Each slot of a 380 V motor's stator needs insulation between its copper wires and the steel core.
- Slot, by radius from the stator's axis: 6 mm wide at 43 mm, widening evenly to 9.2 mm at 55 mm, then a round bottom of radius 4.6 mm. The core is 130 mm long.
- A closing strip, 5.4 mm wide, slides in between radii 43.2 and 44 mm, inside the insulation.
- Leave at least 100 mm² for wire beyond radius 44 mm.
- Withstand 1,760 V to the core for one minute, with at least 3 mm of surface between wire and core at each end.
- Wires are laid in by hand through the slot's mouth, then varnished. They run at up to 120 °C.
- 72,000 a year.

The insulation has to be thin, because whatever it takes is lost to copper. I use polyester film 0.3 mm thick. The test puts 1,760 V across it, or 5.9 kV/mm, which the film bears several times over. It leaves about 107 mm² for wire; at 0.6 mm only 97 would remain.

The liner is a U that follows both flanks and the round bottom. Its legs reach in to radius 43 mm, so the closing strip slides between them and no wire can touch a flank. It is open toward the bore, where the wires go in.

It is 138 mm long and stands 4 mm out of the core at each end, which gives the surface distance asked. Blanks are cut with a steel-rule die, cheap for a plain rectangle, and folded hot over a form of the slot's bottom so that they keep their shape while the wires are laid.

CAD program (CadQuery, mm):

```python
"""Slot liner."""

import cadquery as cq

CORE_L = 130
SLOT_FROM = 43
SLOT_TO = 55
SLOT_NARROW = 6
SLOT_WIDE = 9.2
LINER_T = 0.3
LINER_CUFF = 4

narrow = SLOT_NARROW / 2
wide = SLOT_WIDE / 2

# A round-bottomed U, open at the narrow end of the slot
liner = (
    cq.Workplane("YZ")
    .moveTo(SLOT_FROM, narrow)
    .lineTo(SLOT_TO, wide)
    .threePointArc((SLOT_TO + wide, 0), (SLOT_TO, -wide))
    .lineTo(SLOT_FROM, -narrow)
    .lineTo(SLOT_FROM, -narrow + LINER_T)
    .lineTo(SLOT_TO, -wide + LINER_T)
    .threePointArc((SLOT_TO + wide - LINER_T, 0), (SLOT_TO, wide - LINER_T))
    .lineTo(SLOT_FROM, narrow - LINER_T)
    .close()
    .extrude(CORE_L + 2 * LINER_CUFF)
)

result = liner
```
